Rinse water, about 7 l/min, leaves a spin dryer's 316L bowl through a slot in its underside, and this part has to lead it to an outlet at the rear without holding a puddle. From the bowl's axis (x right, y up), the slot in the 292 mm outside diameter spans x = −10 to 86; the part closes against the bowl's outside and fills the 275.2 mm between a front plate and a back plate, the latter with an outlet of 30.5 mm bore centred on (75, −163). The axis rises 8° toward the front, the base plate below lies at y = −237, three earthing studs with 11 mm flanges need a flat upright face on the right at y = −163, and the yearly need is 300.

A channel under the slot is enough, since the front and back plates close its ends. It is laser-cut from 1.52 mm 316L and bent twice, so the only welds are along its edges and under the earthing studs, and the floor has none between its ends.

- The edges meet the bowl at x = −20 and 100. That covers the slot with 10 mm to spare on the left and 14 mm on the right, so the welds stay clear of the opening.
- The floor lies at y = −178. The outlet's bore reaches 163 + 15.25 = 178.25 mm down, 0.25 mm lower, so no lip dams the water.
- The floor runs parallel to the bowl. The 8° tilt alone gives it 275 × sin 8° = 38 mm of fall.
- The left flank slopes at 27° toward the 55 mm wide floor, so water from that side runs to the outlet.
- The right flank stands upright, and gives the earthing studs their flat face.
- Both bends have a 3 mm inside radius, which leaves no sharp corner beside the floor to trap dirt. Sharp corners remain where the flanks meet the bowl, the tightest of 19° on the left; they lie above the stream, but splashes can leave dirt there. The floor also meets the front and back plates squarely, and dirt can settle in the rear corner, on either side of the outlet.

The model, in CadQuery:

```python
"""Trough."""

from math import sqrt
import cadquery as cq

BORE_R = 143
BOWL_T = 3.04
BOWL_DEPTH = 280
BOWL_R = BORE_R + BOWL_T
FACE_T = 4.76
TROUGH_T, TROUGH_R, TROUGH_X, TROUGH_Y, TROUGH_L = 1.52, 3, (-20, 45, 100), -178, BOWL_DEPTH - FACE_T


def bent(path, t):
    """The two faces of a bent sheet: path is one face, and the metal lies to its left."""
    ways = [(cq.Vector(*b) - cq.Vector(*a)).normalized() for a, b in zip(path, path[1:])]
    far = []
    for point, a, b in zip(path, [ways[0], *ways], [*ways, ways[-1]]):
        shift = cq.Vector(-a.y - b.y, a.x + b.x) * (t / (1 + a.dot(b)))
        far.append((point[0] + shift.x, point[1] + shift.y))
    return path, far


def under_bowl(x):
    return x, -sqrt(BOWL_R ** 2 - x ** 2)


x0, x1, x2 = TROUGH_X
near, far = bent([under_bowl(x2), (x2, TROUGH_Y), (x1, TROUGH_Y), under_bowl(x0)], TROUGH_T)

result = cq.Workplane("XY").polyline(near + far[::-1]).close().extrude(TROUGH_L)

# Both bends turn away from the metal, so the far face has the larger radius
for face, r in ((near, TROUGH_R), (far, TROUGH_R + TROUGH_T)):
    for x, y in face[1:-1]:
        corner = cq.selectors.NearestToPointSelector((x, y, TROUGH_L / 2))
        result = result.edges("|Z").edges(corner).fillet(r)
```
